We need the upright that carries the pedal axle of a mini stepper. It stands on the flat, 50 mm wide top of the front floor bar; take heights from there. The axle is a 19 mm steel bar, horizontal and square to the direction of travel, centred at 78 mm. It must never turn or creep in the post, and a weld torch can reach it only from above. A brace and a bracket, both 50 mm wide, join the post's rear face from 0 to 57 mm. A push-in cap closes the top and needs 8 mm of depth. Moving parts pass 31 mm from the centre plane on either side. When the user steps, one arm pushes the axle rearward with 2.4 kN, 72 mm from the post's centre; when he stands still, both arms push with 2.8 kN each, 47 mm out. Indoor use, 50,000 a year.

The axle load is off to one side, so the post works best as two walls set well apart. I use 50 × 50 × 2 mm square tube in S355, which also matches the bar and the brace and leaves 6 mm to the moving parts. The near wall takes 2.4 × (72 + 24) / 48 = 4.8 kN. On 2 × 19 mm that is 126 MPa of bearing stress, well below the 355 MPa yield. Bending at the foot is at most 5.6 kN × 78 mm = 437 N·m on about 5,900 mm³, or 74 MPa.

The tube is sawn to 97 mm. That leaves 9.5 mm above the axle, enough for the cap's plug, and the open top lets the torch in to weld the axle inside. One hole runs through both walls, reamed to 18.95 mm, so the axle is a press fit and stays in line while it is welded.

The part in FreeCAD (millimetres):

```python
"""Post."""

import FreeCAD as App
import Part
from FreeCAD import Vector

TUBE_W, TUBE_H, TUBE_WALL, TUBE_R = 50, 25, 2, 2.5
POST_H = 97
FOOT_WALL = 2.5
BAR_TOP = FOOT_WALL + TUBE_H
AXLE_D, AXLE_Z = 19, 105.5
AXLE_HOLE = AXLE_D - 0.05  # the post's walls carry the axle; its welds lie inside, on top, where it is least stressed


def rounded_box(w, h, length, r):
    box = Part.makeBox(w, h, length, Vector(-w / 2, -h / 2, 0))
    upright = [e for e in box.Edges if e.BoundBox.ZLength > length / 2]
    return box.makeFillet(r, upright)


def box_tube(w, h, length):
    outer = rounded_box(w, h, length, TUBE_R)
    inner = rounded_box(w - 2 * TUBE_WALL, h - 2 * TUBE_WALL, length, TUBE_R - TUBE_WALL)
    return outer.cut(inner)


axle_hole = Part.makeCylinder(
    AXLE_HOLE / 2, 2 * TUBE_W, Vector(-TUBE_W, 0, AXLE_Z - BAR_TOP), Vector(1, 0, 0)
)

result = box_tube(TUBE_W, TUBE_W, POST_H).cut(axle_hole)
Part.show(result)
```
